- Carries the motion of a crank's eccentric to the lever of a rear leg in a walking toy.
- Front end: runs on an acetal eccentric 9.1 mm across and 1.2 mm wide, at about 72 rpm.
- Rear end: swings on an acetal pin 4 mm across, with 1.25 mm between the lever's arm and a screw's washer.
- Distance between the two axes: 40.7 mm.
- Along its length it has 1.6 mm of room, between the gearbox and a guide plate.
- Worst load: a child pushes the paw while the crank is at dead centre. That gives 160 N, push or pull.
- 400,000 a year. Dry rooms, a little grease.

Thrust over a long, thin span decides this piece. Acetal 4.4 mm wide would need 3 mm of thickness to stand 160 N without buckling, and there is only 1.2 mm on the eccentric. Steel 1 mm thick buckles at π² × 210,000 × 0.37 / 40.7² = 460 N, almost three times the load.

I keep the bar flat and straight, so that the thrust does not bend it. It is stamped from DC01 strip. Both holes are pierced at one station, which fixes their distance.

The holes are 9.3 and 4.2 mm, with 0.2 mm of running play. A rim of 1.3 mm round each leaves 2.6 mm² of steel, or about 60 MPa. The bar flares into the eyes at 30° with 3 mm fillets. Tumbling takes the burrs off before they can cut the acetal, and 5 µm of zinc keeps rust away.

The model, in build123d:

```python
"""Link. Flat and straight, so that its thrust does not bend it."""

import math
from build123d import *

RUN = 0.2
ECCENTRIC_D = 9.1
PIN_D = 4
LINK_L = 40.7
LINK_W = 4.4
LINK_T = 1
LINK_RIM = 1.3
LINK_FLARE = 30
LINK_FILLET = 3
LINK_EYES = [(0, ECCENTRIC_D + RUN), (-LINK_L, PIN_D + RUN)]  # x, bore
CUT = Mode.SUBTRACT


def sin(degrees):
    return math.sin(math.radians(degrees))


def cos(degrees):
    return math.cos(math.radians(degrees))


def tan(degrees):
    return math.tan(math.radians(degrees))


def link_flare(x, bore_d):
    """Where the bar's edge leaves an eye's rim, and where it runs into the straight."""
    way, r = (1 if x else -1), bore_d / 2 + LINK_RIM
    leaves = r * sin(LINK_FLARE), r * cos(LINK_FLARE)
    return [(x + way * leaves[0], leaves[1]), (x + way * (leaves[0] + (leaves[1] - LINK_W / 2) / tan(LINK_FLARE)), LINK_W / 2)]


edge = link_flare(*LINK_EYES[0]) + link_flare(*LINK_EYES[1])[::-1]
with BuildPart() as link:
    with BuildSketch() as outline:
        Polygon(*edge, *[(x, -y) for x, y in edge[::-1]], align=None)
        fillet([v for v in outline.vertices() if abs(v.Y) < LINK_W / 2 + 0.01], LINK_FILLET)
        for x, d in LINK_EYES:
            with Locations((x, 0)):
                Circle(d / 2 + LINK_RIM)
                Circle(d / 2, mode=CUT)
    extrude(amount=LINK_T)

result = link.part
```
